- Datum: floor under the middle of a pool robot; x outward, y travel, z up; mm.
- The piece covers the hood's side and latches the tray below. Two per robot, 60,000 a year.
- Hood: wall leans in 16°, at x 61.3 when z is 233.5; ledge at z 77.5 out to x 117; rails x 112 to 114, y ±60 to ±73, top z 82.5.
- Hood's 3.5 screws at x 45, y ±98 clamp whatever lies between z 209 and 211.
- Tray: side at x 117; recess 60 wide, roof z 41. Behind its lip a groove spans y ±29 and x 114 to 116.4, its face rising inward at 35°.
- Load: 60 N downward from the tray. A fingertip opens it with 30 N at most.
- Clear: round ends, radius 55 about y ±135, z 65 on the tray and z 66.5 on the hood; wheels beyond x 138.5; a paddle swinging ±35° about y 11.5, z 178.5, reaching 80 down.
- Sun and chlorinated water.

Latch and cover are one ASA moulding, so the spring needs no extra piece. The wall is 3.4 mm measured square to the hood's wall, which makes its slopes mostly 2 to 3 mm thick. At the bottom, two slits free a tongue 57 wide that is thinned to 1.9 mm, so that it bends at an expected 25 N. The tray's 60 N is only 60 / (57 x 1.9) = 0.6 MPa of pull in it, but it bears on the hooks about 7 mm inside the tongue's middle and so bends it too: 60 x 7 / (57 x 1.9² / 6) = 12 MPa. ASA yields at about 45 MPa, so the tongue holds.

Two hooks, each 15 wide, grip behind the tray's lip and leave 25 mm between them for a fingertip. Their barbs lean 35°, so load draws them in, and a 24° ramp leads them over the lip on closing. They have 0.6 mm of play, so that they can click.

Four ribs with notches drop over the hood's rails and pass the tray's weight on. The screws at the top clamp two tabs. Ribs beside the latch centre the tray within 0.15 mm a side.

A six-sided opening gives the paddle room. The 3.4 mm alone would leave the wall along its top only about 0.85 mm thick in the middle, too thin to fill surely or to take a knock; it needs 2 mm. So this wall is thickened on its hidden side, to about 2.4 mm in the middle. The grooves on its flanks are styling.

CAD program (CadQuery, mm):

```python
"""Side cover."""

import math
import cadquery as cq

DRAFT = 1  # usual draft, degrees
AXLE_Y, AXLE_Z = 135, 64
SEAM = 62
TOP = 233.5
SIDE_X = 117
LEDGE_Z = 77.5
TOP_X, LEAN = 61.3, 16  # half width at the top of the hood's upper part, the tower; its sides lean in
WELL_X, WELL_Y, WELL_Z = 45, 98, 211  # the hood's screws; z is the top of the gap that they clamp
TAB_W, TAB_T = 12, 2  # the cover's tabs lie in that gap, which is TAB_T high
RAIL_X = 113
RAIL_T = 2
RAIL_TOP = 82.5
COVER_HOOK_YS = (63, 70)
RECESS_Z = 41
COVER_BASE = [(70, 33, 4), (149.5, 114, 6), (110.5, 228, 37), (0, 235, 900)]
COVER_RIDGE = [(57, 72, 20), (103, 149, 14), (72, 220.5, 22), (0, 224, 700)]
COVER_OPENING = [(49, 90, 7), (81, 149, 18), (58, 206, 7), (0, 215.5, 120)]
RIDGE_X, RIDGE_Z, RIDGE_LEAN = 84, 223, 18.3
COVER_T = 3.4  # square to the tower's side
BROW_IN, BROW_UP = 1.4, 2  # thicken the wall along the opening's top, on its hidden side
SCALLOPS = [(185, 68, 113), (160, 78, 125), (135, 75, 134)]  # z, y of the inner tip, y of the outer tip
SCALLOP_DEPTH = 4
ARCH_R = 62  # clears the half-round ends
LATCH_W, LATCH_ROOT = 58, 66
LATCH_T, HOOK_YS, HOOK_X, HOOK_HEEL, HOOK_PLAY = 2, (12.5, 27.5), 114.4, 116.4, 0.6
GUIDE_Y, GUIDE_PLAY = 36, 0.15  # ribs beside the latch centre the tray
HOOK_BARB, HOOK_RAMP = 35, 24  # the barb keeps the hook in under load; the ramp leads it over the tray's rim
CLEAR = 3.9


def tan(angle):
    return math.tan(math.radians(angle))


def polar(r, angle):
    return r * math.cos(math.radians(angle)), r * math.sin(math.radians(angle))


def wall_x(z):
    """Half width of the tower at height z."""
    return TOP_X + (TOP - z) * tan(LEAN)


def block(w, l, x0, x1, y, z, draft):
    """A block along X, w by l at x0, that widens toward x1."""
    grow = (x1 - x0) * tan(draft)
    return (
        cq.Workplane("YZ", origin=(x1, y, z))
        .rect(w + 2 * grow, l + 2 * grow)
        .extrude(x0 - x1, taper=draft)
    )


def prism(points, y0, y1):
    """An outline of (x, z), drawn out from y0 to y1."""
    return cq.Workplane("XZ", origin=(0, y1, 0)).polyline(points).close().extrude(y1 - y0)


def inset(points, t):
    """An anticlockwise outline with every side moved inward by t."""
    corners = []
    for a, b, c in zip(points[-1:] + points[:-1], points, points[1:] + points[:1]):
        n, m = (cq.Vector(p[1] - q[1], q[0] - p[0]).normalized() for p, q in ((a, b), (b, c)))
        corner = cq.Vector(b[0], b[1]) + (n + m) * (t / (1 + n.dot(m)))
        corners.append((corner.x, corner.y))
    return corners


def mirrored(half):
    """A symmetric outline from its right half, given from the bottom up."""
    return [*half, *((-p[0], *p[1:]) for p in reversed(half) if p[0])]


def rounded(points, radii):
    """A closed wire through corners in space, each with its radius."""
    arcs = []
    for a, b, c, r in zip(points[-1:] + points[:-1], points, points[1:] + points[:1], radii):
        u, v = (a - b).normalized(), (c - b).normalized()
        half = u.getAngle(v) / 2
        arcs.append((
            b + u * (r / math.tan(half)),
            b + (u + v).normalized() * (r / math.sin(half) - r),
            b + v * (r / math.tan(half)),
        ))
    edges = []
    for arc, following in zip(arcs, arcs[1:] + arcs[:1]):
        edges += [cq.Edge.makeThreePointArc(*arc), cq.Edge.makeLine(arc[2], following[0])]
    return cq.Wire.assembleEdges(edges)


def hexagon(half, x_of, grow=0):
    corners = mirrored(half)
    return rounded(
        [cq.Vector(x_of(z), y, z) for y, z in inset([c[:2] for c in corners], -grow)],
        [c[2] + grow for c in corners],
    )


def ridge_x(z):
    return RIDGE_X + (RIDGE_Z - z) * tan(RIDGE_LEAN)


def half_width(half, z):
    """The y of a hexagon's side at height z."""
    a, b = half[:2] if z < half[1][1] else half[1:3]
    return a[0] + (b[0] - a[0]) * (z - a[1]) / (b[1] - a[1])


def scallop(z, half, tip_y):
    """A round-bottomed groove that is deepest at the ridge and runs out at tip_y, on the slope down to the outline half."""
    ridge = cq.Vector(ridge_x(z), half_width(COVER_RIDGE, z), z)
    foot = cq.Vector(wall_x(z) + 2, half_width(half, z), z)
    tip = ridge + (foot - ridge) * ((tip_y - ridge.y) / (foot.y - ridge.y))
    run = ridge - cq.Vector(SCALLOP_DEPTH, 0, 0) - tip
    outward = cq.Vector(abs(run.y), -run.x * math.copysign(1, run.y), 0).normalized()
    corners = [tip - run * 0.2 + outward * a + cq.Vector(0, 0, b) for a, b in ((-3.6, -3.2), (16, -11), (16, 22))]
    face = cq.Face.makeFromWires(rounded(corners, (5.4, 1, 1)))
    return cq.Workplane(obj=cq.Solid.extrudeLinear(face, run * 1.9))


def funnel():
    """The outlines from the ridge down to the six-sided opening."""
    return [
        hexagon(COVER_RIDGE, ridge_x),
        hexagon(COVER_OPENING, lambda z: wall_x(z) + 1.2),
        hexagon(COVER_OPENING, lambda z: wall_x(z) - 2, -0.2),
    ]


def cover_form():
    """The cover as a solid: a bevel up to the ridge, and a funnel down to the six-sided opening."""
    outlines = [
        hexagon(COVER_BASE, lambda z: wall_x(z) - 6, 0.25),
        hexagon(COVER_BASE, lambda z: wall_x(z) + 2),
        *funnel(),
    ]
    form = cq.Workplane(obj=cq.Solid.makeLoft(outlines, True))
    for z, inner, outer in SCALLOPS:
        for groove in (scallop(z, COVER_BASE, outer), scallop(z + 0.3, COVER_OPENING, inner)):
            form = form.cut(groove).cut(groove.mirror("XZ"))
    return form


def cover_room(t):
    x, z = polar(t, LEAN)
    return cover_form().translate((-x, 0, -z))


def hollow():
    """The room behind the cover's wall, less the funnel moved up and inward: along the opening's top, COVER_T alone leaves too thin a wall."""
    brow = cq.Workplane(obj=cq.Solid.makeLoft(funnel(), True)).translate((-BROW_IN, 0, BROW_UP))
    return cover_room(COVER_T).cut(brow)


def behind_cover():
    """What the tower and the tray's side take up."""
    outline = [
        (0, 0),
        (SIDE_X + 0.6, 0),
        (SIDE_X + 0.6, LEDGE_Z + 0.3),
        (wall_x(LEDGE_Z + 0.3) + 0.1, LEDGE_Z + 0.3),
        (wall_x(270) + 0.1, 270),
        (0, 270),
    ]
    return prism(outline, -200, 200)


def barb_z(x):
    """Height of the slanted face under the tray's lip, on which a latch hangs."""
    return RECESS_Z + (HOOK_HEEL - x) * tan(HOOK_BARB)


HOOK_TOP = [
    (SIDE_X + 0.5, RECESS_Z + 0.6),
    (SIDE_X + 0.2, RECESS_Z - HOOK_PLAY),
    (HOOK_HEEL, RECESS_Z - HOOK_PLAY),
    (HOOK_X, barb_z(HOOK_X) - HOOK_PLAY),
]


def latch_hook():
    """A barbed shelf on three ribs, whose edges are the lead-in. Two of them leave room for a fingertip between."""
    def ramp(z):
        return HOOK_X + (RECESS_Z - z) * tan(HOOK_RAMP), z

    near, far = HOOK_YS
    shelf = [(SIDE_X + 5.8, RECESS_Z + 0.8), *HOOK_TOP, ramp(RECESS_Z), ramp(RECESS_Z - 2.6), (SIDE_X + 4.6, RECESS_Z - 2.8)]
    hook = prism(shelf, near, far)
    ribs = prism([(SIDE_X + 4.7, RECESS_Z - 2), ramp(RECESS_Z - 2), ramp(33.6), (SIDE_X + 2.8, 33.6)], near, far)
    for y in (near + 1.2, (near + far) / 2, far - 1.2):
        hook = hook.union(ribs.intersect(block(1.3, 20, HOOK_X - 1, SIDE_X + 7, y, RECESS_Z, DRAFT)))
    return hook


def rail_notch():
    """(x, z) of the room for the hood's rail, under a cover's hooks."""
    inner, outer = RAIL_X - RAIL_T / 2 - 0.15, RAIL_X + RAIL_T / 2 + 0.3
    return [(inner - 0.6, LEDGE_Z), (outer + 0.6, LEDGE_Z), (outer, RAIL_TOP), (inner, RAIL_TOP), (inner, LEDGE_Z + 1.5)]


def cover_rib(outline, y):
    """An outline of (x, z), as a rib behind the cover's face."""
    return prism(outline, y - 2, y + 2).intersect(block(1.5, 80, 104, 135, y, LEDGE_Z, 0.5))


def cover_fixings():
    """Of one half: a tab for the hood's screw with its gusset, two hooks that bear on the hood's rail, and a rib that guides the tray."""
    tab = block(TAB_W, TAB_T - 0.18, WELL_X - TAB_W / 2, 90, WELL_Y, WELL_Z - TAB_T / 2, 0.5)
    gusset = [(WELL_X + 8, WELL_Z - 1), (WELL_X + 8, WELL_Z - 5), (90, WELL_Z - 19), (90, WELL_Z - 1)]
    tab = tab.union(
        prism(gusset, WELL_Y - 2, WELL_Y + 2).intersect(block(1.5, 60, WELL_X, 95, WELL_Y, WELL_Z, 0.5))
    )
    screw = cq.Workplane("XY", origin=(WELL_X, WELL_Y, WELL_Z - TAB_T - 1)).circle(CLEAR / 2).extrude(TAB_T + 2)
    hook = [(135, LEDGE_Z + 0.3), (107.5, LEDGE_Z + 0.6), (107.5, RAIL_TOP + 6), (135, RAIL_TOP + 16)]
    face = SIDE_X + GUIDE_PLAY
    guide = [(135, SEAM - 15), (face + 2, SEAM - 14), (face - 0.1, SEAM - 8), (face, SEAM - 1), (135, SEAM)]
    notch = prism(rail_notch(), -200, 200)
    return [tab.cut(screw), cover_rib(guide, GUIDE_Y), *(cover_rib(hook, y).cut(notch) for y in COVER_HOOK_YS)]


def make_side_cover():
    cover = cover_form().cut(hollow()).cut(behind_cover())
    for y in (-AXLE_Y - 1, AXLE_Y + 1):
        arch = cq.Solid.makeCone(
            ARCH_R + 60 * tan(DRAFT), ARCH_R, 60, cq.Vector(140, y, AXLE_Z - 1), cq.Vector(-1, 0, 0)
        )
        cover = cover.cut(cq.Workplane(obj=arch))

    room = cover_room(COVER_T / 2).union(behind_cover())
    for fixing in cover_fixings():
        trimmed = fixing.intersect(room)
        cover = cover.union(trimmed).union(trimmed.mirror("XZ"))

    # the latch: a thinned tongue between two slits; 25 N at its lower edge pulls the hooks out of the tray's recess
    low, high = COVER_BASE[0][1], COVER_RIDGE[0][1]
    foot, ridge = cq.Vector(wall_x(low) + 2 - LATCH_T, low), cq.Vector(ridge_x(high) - LATCH_T, high)
    root = foot + (ridge - foot) * ((LATCH_ROOT + 2 - low) / (high - low))
    cover = cover.cut(
        prism([(110, low), (foot.x, foot.y), (root.x, root.y), (110, root.y + 1)], -LATCH_W / 2, LATCH_W / 2)
    )
    slits = (
        cq.Workplane("YZ", origin=(110, 0, (LATCH_ROOT + 25) / 2))
        .pushPoints([(-LATCH_W / 2, 0), (LATCH_W / 2, 0)])
        .rect(1.2, LATCH_ROOT - 25)
        .extrude(30)
    )
    cover = cover.cut(slits)
    hook = latch_hook()
    cover = cover.union(hook).union(hook.mirror("XZ"))
    return cover.cut(cq.Workplane("YZ", origin=(110, 0, -85)).circle(242 / 2).extrude(20))


result = make_side_cover()
```
